A toothed belt that tilts a gyroscope needs a free-running tension wheel.

- The belt is 6 mm wide and passes with its teeth towards the wheel, turning through about 135 degrees. The wheel needn't mesh.
- Belt pull reaches 79 N, so the wheel's bearing sees about 145 N. Speed is under 60 rpm, in both directions.
- The wheel turns on one 688 ball bearing, 16 mm outside and 5 mm wide, centred on the belt. Its inner ring is fixed to the axle.
- A fixed plate and a frame rail stand 5 mm on either side of the belt's middle.
- The axle has a 13 mm foot, 2 mm high, on the plate's side.
- Ten a year, running dry indoors.

Only 10 mm separates plate and rail, so the wheel is 9 mm wide and clears each by 0.5 mm. Within that width it must guide the belt and hold its bearing.

A smooth groove, 24 mm across and 7 mm wide, gives the 6 mm belt 0.5 mm at each side. Flanges 28 mm across and 1 mm thick keep it there. Teeth aren't needed, since the wheel passes on no torque.

The outer ring turns with the load steady in direction, so it is the ring to hold tight: the seat is 15.99 mm. A lip with a 14 mm bore stops the bearing exactly under the belt's middle, so the 145 N doesn't tip it. The same 14 mm bore clears the axle's 13 mm foot. Between groove and bearing 4 mm of metal remains.

The wheel is turned from 6061-T6 bar, with groove and seat in one chucking so that the belt runs true.

The part in FreeCAD (millimetres):

```python
"""Idler."""

import FreeCAD as App
import Part
from FreeCAD import Vector

BREAK = 0.3
PROFILE = 20
SMALL_OD = 16
SMALL_WIDTH = 5
SMALL_LIP = 14
SMALL_SEAT = SMALL_OD - 0.01
PULLEY_FACE = 7
PULLEY_FLANGE = 1
PULLEY_HALF = PULLEY_FACE / 2 + PULLEY_FLANGE
IDLER_OD = 24
IDLER_FLANGE = 28
IDLER_SECTION = [(SMALL_LIP, -PULLEY_HALF, BREAK), (IDLER_FLANGE, -PULLEY_HALF), (IDLER_FLANGE, PULLEY_HALF), (SMALL_SEAT, PULLEY_HALF, BREAK), (SMALL_SEAT, -SMALL_WIDTH / 2), (SMALL_LIP, -SMALL_WIDTH / 2)]


def half_section(section):
    """The corners of a turned section as (radius, height), with its chamfers cut."""
    corners, points = [Vector(c[0] / 2, 0, c[1]) for c in section], []
    for k, corner in enumerate(section):
        here, sides = corners[k], (corners[k - 1], corners[(k + 1) % len(corners)])
        points += [here + (side - here).normalize() * corner[2] for side in sides] if len(corner) > 2 else [here]
    return [(p.x, p.z) for p in points]


def turned(section):
    points = [Vector(r, 0, z) for r, z in half_section(section)]
    half = Part.Face(Part.makePolygon(points + points[:1]))
    return half.revolve(Vector(0, 0, 0), Vector(0, 0, 1), 360)


def groove(diameter, start, width):
    base = Vector(0, 0, start)
    outer = Part.makeCylinder(diameter / 2 + PROFILE / 2, width, base)
    return outer.cut(Part.makeCylinder(diameter / 2, width, base))


idler = turned(IDLER_SECTION)
idler = idler.cut(groove(IDLER_OD, -PULLEY_FACE / 2, PULLEY_FACE))

result = idler
Part.show(result)
```
